This plate closes the front of a mains power supply and ties its handle shelf to its floor. Datum: case's left side, front face, underside; the case is 95 x 40 mm.

- Floor starts at y = 12, shelf ends at 11.8; both have their upper face at z = 1. M3 screws come up at x = 16, 47.5 and 79, at y = 6.5 (shelf) and 18 (floor).
- Cover screw, M3, from above at x = 82.5, y = 22.5; the cover's underside is at z = 39.
- Snap-in inlet: cut-out 27.5 x 20, centred at x = 69.5, z = 22.2.
- Light pipes, 2.6 mm: x = 13.65 and 33.15, z = 31.8.
- Latch tongue, 0.8 x 11 with a 0.6 barb below, at x = 92.3, z = 18.5. Stop it at rest and after 4.2 mm of travel to the left.
- The right wall is open at the front from z = 5.2 to 34.

The shelf puts 1,925 Nmm across the seam at y = 12. Pass 1.7 l/s of air; no opening wider than 5 mm. Yearly need: 100,000.

One stamping can do all of this: 0.8 mm galvanised steel DX51D from a progressive die, painted except on the earthing faces. Flanges run back 27 mm at the top and 23 mm at the bottom, and carry seven M3 threads in extruded collars.

The bottom flange bridges the seam. Flat, it would see 1,925 / 9.45 = 204 MPa, too near the yield of mild strip. Six ribs, 2 mm high, cross the seam beside the screws.

Vents are hexagons 3 mm across flats at 3.9 mm pitch. The 0.9 mm webs are wider than the sheet is thick, which suits piercing. Three corner vents are left out: the bottom row's leftmost would break out through the plate's left edge, its rightmost would leave only 0.4 mm to the notch at the bend, and the top row's leftmost 0.5 mm. Solid lands remain round the inlet, lights and latch.

The latch slot is 5.0 mm wide, so its ends stop the 0.8 mm tongue after 4.2 mm. It is 12.6 mm high to let the barb through at assembly. A short side flange closes the front of the right wall's opening. The light holes, 3.2 mm, sit in raised rings.

The model, in FreeCAD:

```python
"""Faceplate."""

import math
import FreeCAD as App
import Part
from FreeCAD import Vector

WIDTH = 95
HEIGHT = 40
T = 1
GAP = 0.2
CORNER = 0.5  # corners of stamped outlines
WALL_TOP = HEIGHT - T
FLOOR_Y = 12
RIM = 5
M3 = 3
COLLAR_H = 1
TOP_SCREW = (82.5, 22.5)
SHELF_SCREWS = [(x, 6.5) for x in (16, WIDTH / 2, WIDTH - 16)]
FLOOR_SCREWS = [(x, 18) for x, _ in SHELF_SCREWS]
FACE_T, FACE_R = 0.8, 0.65
FLANGE_X, TOP_FLANGE, BOTTOM_FLANGE, SIDE_FLANGE = 3.2, 27, 23, 5.5
RIB_L, RIB_W, RIB_H, RIB_OFFSET = 13, 3, 2, 7.5  # ribs beside each screw carry the shelf over to the floor
RIBS = [(x + s * RIB_OFFSET, FLOOR_Y) for x, _ in SHELF_SCREWS for s in (-1, 1)]
VENT_AF, VENT_PITCH, VENT_RISE, VENT_TOP, VENT_COLUMNS, VENT_ROWS = 3, 3.9, 3.4, 35.2, 24, 10
FIELD = (1.3, 91.7, 3.3, 36.7)
NO_VENTS = [(0, 0), (VENT_ROWS - 1, 0), (VENT_ROWS - 1, VENT_COLUMNS - 1)]  # row and column: too near the plate's corners
LAMP_XS, LAMP_Z = (3.5 * VENT_PITCH, 8.5 * VENT_PITCH), VENT_TOP - VENT_RISE
LAMP_RING, LAMP_RISE, LAMP_HOLE = 5, 0.6, 3.2
INLET_X, INLET_Z, INLET_FLANGE, INLET_CUTOUT = 69.5, 22.2, (31, 24, 2), (27.5, 20)
LATCH_T = 0.8
LATCH_Z = 18.5
TONGUE_W = 11
HINGE_Y = 56
TONGUE_X = 92.3
LATCH_SWING = 4.3
STOP_X = TONGUE_X - LATCH_T / 2 - HINGE_Y * math.tan(math.radians(LATCH_SWING))
WINDOW_TOP = 34
BARB_H = 0.6


def block(x0, x1, y0, y1, z0, z1):
    return Part.makeBox(x1 - x0, y1 - y0, z1 - z0, Vector(x0, y0, z0))


def fillet(shape, radius, *points):
    """Round the edges that pass through the points."""
    marks = [Part.Vertex(*p) for p in points]
    edges = [e for e in shape.Edges if any(e.distToShape(m)[0] < 1e-5 for m in marks)]
    return shape.makeFillet(radius, edges)


def patch(x0, x1, z0, z1):
    """Cutter through the face."""
    return block(x0, x1, -1, 1, z0, z1)


def opening(x0, x1, z0, z1):
    """Cutter through the face, with rounded corners."""
    return fillet(patch(x0, x1, z0, z1), 0.4, *[(x, 0, z) for x in (x0, x1) for z in (z0, z1)])


def honeycomb():
    """Vents, trimmed by the lands round lamps, inlet and latch."""
    sill, half = INLET_Z - INLET_FLANGE[1] / 2 - 0.3, INLET_FLANGE[0] / 2
    lands = [patch(x - VENT_PITCH, x + VENT_PITCH, LAMP_Z - 3.7, HEIGHT) for x in LAMP_XS]
    lands += [
        patch(INLET_X - half + 0.6, INLET_X + half - 0.7, sill, HEIGHT),
        patch(INLET_X, WIDTH, sill, LATCH_Z + TONGUE_W / 2 + 2),
    ]
    field = patch(*FIELD)
    for land in lands:
        field = field.cut(land)

    r = VENT_AF / 2 / math.cos(math.radians(30))
    angles = [math.radians(60 * i) for i in range(6)]
    corners = [Vector(r * math.sin(a), -1, r * math.cos(a)) for a in angles]
    hexagon = Part.Face(Part.makePolygon(corners + corners[:1])).extrude(Vector(0, 2, 0))
    vents = []
    for row in range(VENT_ROWS):
        for k in range(VENT_COLUMNS):
            if (row, k) not in NO_VENTS:
                centre = Vector((k + 1 - row % 2 / 2) * VENT_PITCH, 0, VENT_TOP - row * VENT_RISE)
                vents += hexagon.translated(centre).common(field).Solids
    return [v for v in vents if v.Volume > 2 * 2.5]


t, edge, relief = FACE_T, WIDTH - 2, 1.9

# face with top and bottom flanges
channel = fillet(
    block(FLANGE_X, WIDTH - FLANGE_X, 0, TOP_FLANGE, T, WALL_TOP),
    FACE_R + t,
    (WIDTH / 2, 0, T),
    (WIDTH / 2, 0, WALL_TOP),
)
channel = channel.cut(
    fillet(
        block(FLANGE_X, WIDTH - FLANGE_X, t, TOP_FLANGE, T + t, WALL_TOP - t),
        FACE_R,
        (WIDTH / 2, t, T + t),
        (WIDTH / 2, t, WALL_TOP - t),
    )
)
channel = channel.cut(block(FLANGE_X, WIDTH - FLANGE_X, BOTTOM_FLANGE, TOP_FLANGE, T, HEIGHT / 2))
channel = fillet(
    channel,
    CORNER,
    (FLANGE_X, TOP_FLANGE, WALL_TOP - t / 2),
    (WIDTH - FLANGE_X, TOP_FLANGE, WALL_TOP - t / 2),
    (FLANGE_X, BOTTOM_FLANGE, T + t / 2),
    (WIDTH - FLANGE_X, BOTTOM_FLANGE, T + t / 2),
)

# side flange
side = fillet(
    block(edge, WIDTH, 0, SIDE_FLANGE, RIM + GAP, WINDOW_TOP - GAP),
    FACE_R + t,
    (WIDTH, 0, HEIGHT / 2),
)
side = side.cut(
    fillet(
        block(edge, WIDTH - t, t, SIDE_FLANGE, RIM + GAP, WINDOW_TOP - GAP),
        FACE_R,
        (WIDTH - t, t, HEIGHT / 2),
    )
)
side = fillet(
    side,
    CORNER,
    (WIDTH - t / 2, SIDE_FLANGE, RIM + GAP),
    (WIDTH - t / 2, SIDE_FLANGE, WINDOW_TOP - GAP),
)

# face out to the sides
upper = fillet(
    block(0, edge, 0, t, RIM + GAP, WALL_TOP - relief),
    CORNER,
    (0, t / 2, RIM + GAP),
    (0, t / 2, WALL_TOP - relief),
    (edge, t / 2, WALL_TOP - relief),
)
lower = fillet(
    block(2, edge, 0, t, T + relief, RIM + GAP),
    CORNER,
    (2, t / 2, T + relief),
    (edge, t / 2, T + relief),
)
blank = channel.fuse([upper, lower, side]).removeSplitter()

# inside corner of the step at the left
blank = fillet(blank, CORNER, (2, t / 2, RIM + GAP))

# embossed lamp rings and ribs
rings = [
    Part.makeCone(LAMP_RING / 2 + LAMP_RISE, LAMP_RING / 2, LAMP_RISE, Vector(x, 0, LAMP_Z), Vector(0, -1, 0))
    for x in LAMP_XS
]
foot, crest, half = RIB_W / 2 + RIB_H, RIB_W / 2, (RIB_L - RIB_W) / 2
profile = Part.makePolygon([
    Vector(-foot, -half, 0),
    Vector(-crest, -half, RIB_H),
    Vector(crest, -half, RIB_H),
    Vector(foot, -half, 0),
    Vector(-foot, -half, 0),
])
middle = Part.Face(profile).extrude(Vector(0, 2 * half, 0))
end = Part.makeCone(foot, crest, RIB_H, Vector(0, half, 0), Vector(0, 0, 1), 180)
rib = middle.fuse([end, end.rotated(Vector(0, 0, 0), Vector(0, 0, 1), 180)]).removeSplitter()
ribs = [rib.translated(Vector(x, y, T + t)) for x, y in RIBS]
blank = blank.fuse(rings).cut([r.translated(Vector(0, t, 0)) for r in rings])
blank = blank.fuse(ribs).cut([r.translated(Vector(0, 0, -t)) for r in ribs])

# tapped collars
plate = blank
for z, screws, height in (
    (WALL_TOP - t, [TOP_SCREW], -COLLAR_H),
    (T + t, SHELF_SCREWS + FLOOR_SCREWS, COLLAR_H),
):
    reach = COLLAR_H + t / 2
    collars = [
        Part.makeCylinder((M3 + t) / 2, abs(height), Vector(x, y, z), Vector(0, 0, height))
        for x, y in screws
    ]
    holes = [Part.makeCylinder(M3 / 2, 2 * reach, Vector(x, y, z - reach)) for x, y in screws]
    plate = plate.fuse(collars).cut(holes)

# inlet, lamp and latch openings
inlet = opening(
    INLET_X - INLET_CUTOUT[0] / 2,
    INLET_X + INLET_CUTOUT[0] / 2,
    INLET_Z - INLET_CUTOUT[1] / 2,
    INLET_Z + INLET_CUTOUT[1] / 2,
)
latch_top = LATCH_Z + TONGUE_W / 2 + 0.5
latch = opening(STOP_X, TONGUE_X + LATCH_T / 2, latch_top - (TONGUE_W + BARB_H + 1), latch_top)
lamp_holes = [Part.makeCylinder(LAMP_HOLE / 2, 2, Vector(x, -1, LAMP_Z), Vector(0, 1, 0)) for x in LAMP_XS]
plate = plate.cut([inlet, latch] + lamp_holes + honeycomb()).removeSplitter()

result = plate
Part.show(result)
```
